Two tubes that get as cold as −196 °C have to leave a vacuum vessel whose lid should stay near room temperature, because rubber seals are close by. Each tube therefore passes through a chimney that keeps it away from the lid. Please design the chimney; two per machine, 80 a year.

Heights are from the lid's underside, on the cold tube's axis. The lid is 5 mm thick and the chimney is welded into it. The cold tube is Ø12 and touches nothing until a 2 mm cap, which closes the chimney's top and is welded to both. A pipe union starts at 71 mm and must stay clear of the cap. A gate valve's flank stands 22 mm from the axis, and 10 mm of foam goes round the chimney's upper part.

During filling the cap gets as cold as the tube. Draw no more than 3 W from the lid then.

Inside is vacuum, outside 1 bar. Each chimney also carries half of a hanging pot: 5.5 N, acting 46 mm to the side. Helium tested.

The lid's heat can only reach the cold cap along the chimney's wall, so the wall should be long, thin and a poor conductor. I use 304 tube, 20 mm outside with a 1 mm wall, sawn to 66 mm and set flush with the lid's underside.

Above the lid 61 mm stands free. The section is π/4 · (20² − 18²) = 60 mm², so during filling it draws 60 · 0.012 · 220/61 = 2.6 W. Half the free length would double that. There is little room for more: with its cap the chimney ends 3 mm below the union.

The 18 mm bore leaves 3 mm of vacuum round the cold tube. With 10 mm of foam the outside comes to a radius of 20 mm, 2 mm short of the gate valve.

The thin wall is strong enough. The air stresses it to 0.1 · 10/1 = 1 MPa, and the pot's share bends it with 5.5 · 46/270 = 0.9 MPa.

The model, in CadQuery:

```python
"""Chimney. Thermal break: each cold tube is welded only to the cap at its top, and draws under 3 W from the vessel's lid even while it is filled."""

import cadquery as cq

TUBE_WALL = 1
CHIMNEY_D = 20
CHIMNEY_L = 66

bore = CHIMNEY_D - 2 * TUBE_WALL
d = CHIMNEY_D
length = CHIMNEY_L

result = cq.Workplane("XY").circle(d / 2).circle(bore / 2).extrude(length)
```
